The test head nods on a 20 mm trunnion at each side. I need the plate that limits the nod to 5° each way and gives the lock something to grip; two per machine, 120 a year.

Everything is measured from the trunnion's axis. The plate bolts to the end of a 70 mm aluminium hub with four M8 screws on a 54 mm circle, at 45° to the line toward the lock. The lock's stud is 75 mm out and wears a 14 mm steel sleeve, which passes through the plate and is the stop. A 20 mm shoulder on one side and a flat shoe on the other squeeze the plate.

Between the hub's end and the next part there are 8 mm. That part is a needle thrust bearing, 35 mm across, between two hardened washers of its own, one of which lies on your plate. The fork's arm ends 111 mm out. Someone hauling on the head can put 500 N on the stop.

The plate is a clamping face, a stop and a bearing seat at once, so it is 8 mm S235, filling the space between hub and thrust bearing. It is laser cut, then drilled and countersunk in a jig.

A curved slot at radius 75 sets the nod. It is 14.4 mm wide, which gives the sleeve 0.2 mm a side, and its end centres lie at ±4.85°. With the centres at ±5°, that play would let the head nod 5.15°, which is 0.15° more than asked; at ±4.85° the sleeve meets the slot's end at 5°. The slot's ends meet the sleeve directly; 500 N on 14 × 8 mm is under 5 MPa. Outside the slot, 10.8 mm of metal remains.

The four screws are countersunk, so that nothing stands up beside the bearing. Its edge at 17.5 mm clears their heads by about 0.5 mm, so its washer lies on flat plate. A 21 mm hole clears the trunnion.

The outline is 84 mm wide, round about the trunnion, and ends 93 mm out. That is 18 mm short of the arm.

The model, in build123d:

```python
"""Tumble plate. Origin on the tumble axis; the ends of its slot stop the tumble."""

import functools
import math
from collections import namedtuple
from build123d import *

TUMBLE_MAX = 5
LOCK_SLEEVE = 14
LOCK_SLOT = 14.4
PIN_D = 20
TUMBLE_LOCK_R = 75
TUMBLE_T = 8
ADAPTER_PCD = 54
PITCH = {4: 0.7, 5: 0.8, 6: 1, 8: 1.25, 10: 1.5, 12: 1.75, 16: 2}
TAP_DRILL = {4: 3.3, 5: 4.2, 6: 5, 8: 6.8, 10: 8.5, 12: 10.2, 16: 14}
CLEARANCE = {4: 4.5, 5: 5.5, 6: 6.6, 8: 9, 10: 11, 12: 13.5, 16: 17.5}
COUNTERBORE = {5: (10, 5.5), 6: (11, 6.5), 8: (15, 8.5), 10: (18, 10.5)}
NZ = (0, 0, -1)
Bore = namedtuple("Bore", "kind d at way depth blind sink recess", defaults=(False, 0, None))


def drilled(d, spots, way, depth, **more):
    return [Bore("drill", d, at, way, depth, **more) for at in spots]


def cleared(m, spots, way, depth, head=""):
    """Clearance holes for screws; head is "sunk" for a countersink, "bored" for a counterbore."""
    return drilled(CLEARANCE[m], spots, way, depth, sink=2.24 * m if head == "sunk" else 0, recess=COUNTERBORE[m] if head == "bored" else None)


def drill_depth(h):
    """How deep the drill's full diameter goes: a blind thread has three pitches of run-out."""
    return h.depth + (3 * PITCH[h.d] if h.blind and h.kind == "tap" else 0)


@functools.cache
def hole_tool(h):
    """What one hole takes away, from z = 0 along +z."""
    r = h.d / 2
    mouth = [(h.recess[0] / 2, 0), (h.recess[0] / 2, h.recess[1]), (r, h.recess[1])] if h.recess else [(h.sink / 2, 0), (r, h.sink / 2 - r)] if h.sink else [(r, 0)]
    core = TAP_DRILL[h.d] / 2 if h.kind == "tap" else r
    run_out = [(core, h.depth), (core, drill_depth(h))] if h.blind and h.kind == "tap" else []
    tip = drill_depth(h) + (core / math.tan(math.radians(59)) if h.blind else 0)
    return Solid.revolve(Plane.XZ * outline([(0, 0), *mouth, (r, h.depth), *run_out, (0, tip)]), 360, Axis.Z)


def cut_holes(holes):
    add([hole_tool(h._replace(at=None, way=None)).moved(Plane(h.at, z_dir=h.way).location) for h in holes], mode=Mode.SUBTRACT)


def polar(r, angle):
    return r * math.cos(math.radians(angle)), r * math.sin(math.radians(angle))


def bolt_circle(d, count, start=0):
    return [polar(d / 2, start + 360 * k / count) for k in range(count)]


def mirrored(half):
    """An outline that is symmetric about the sketch's first axis."""
    return half + [(p[0], -p[1], *p[2:]) for p in reversed(half)]


def outline(corners):
    """A face through corners (a, b), or (a, b, radius) where the corner is rounded."""
    spots, runs = [Vector(c[0], c[1]) for c in corners], []
    for k, (corner, p) in enumerate(zip(corners, spots)):
        if len(corner) < 3:
            runs.append((p,))
            continue
        back, on = (spots[k - 1] - p).normalized(), (spots[(k + 1) % len(spots)] - p).normalized()
        half = math.radians(back.get_angle(on)) / 2
        leg, rise = corner[2] / math.tan(half), corner[2] / math.sin(half) - corner[2]
        runs.append((p + back * leg, p + (back + on).normalized() * rise, p + on * leg))
    edges = [Edge.make_three_point_arc(*run) for run in runs if len(run) == 3]
    edges += [Edge.make_line(a[-1], b[0]) for a, b in zip(runs, runs[1:] + runs[:1]) if (a[-1] - b[0]).length > 1e-6]
    face = Face(Wire(edges))
    return face if face.normal_at().Z > 0 else -face


ADAPTER_SCREWS = bolt_circle(ADAPTER_PCD, 4, 45)
TUMBLE_SEATS = cleared(8, [(x, y, TUMBLE_T) for x, y in ADAPTER_SCREWS], NZ, TUMBLE_T, "sunk")
TUMBLE_SWEEP = TUMBLE_MAX - math.degrees((LOCK_SLOT - LOCK_SLEEVE) / 2 / TUMBLE_LOCK_R)  # less the sleeve's play, so that it meets the slot's ends at TUMBLE_MAX

with BuildPart() as piece:
    with BuildSketch():
        add(outline(mirrored([(-42, 42, 42), (TUMBLE_LOCK_R + 18, 42, 20)])))
        Circle(PIN_D / 2 + 0.5, mode=Mode.SUBTRACT)
        SlotArc(Edge.make_three_point_arc(*[polar(TUMBLE_LOCK_R, a) for a in (-TUMBLE_SWEEP, 0, TUMBLE_SWEEP)]), LOCK_SLOT, mode=Mode.SUBTRACT)
    extrude(amount=TUMBLE_T)
    cut_holes(TUMBLE_SEATS)

result = piece.part
```
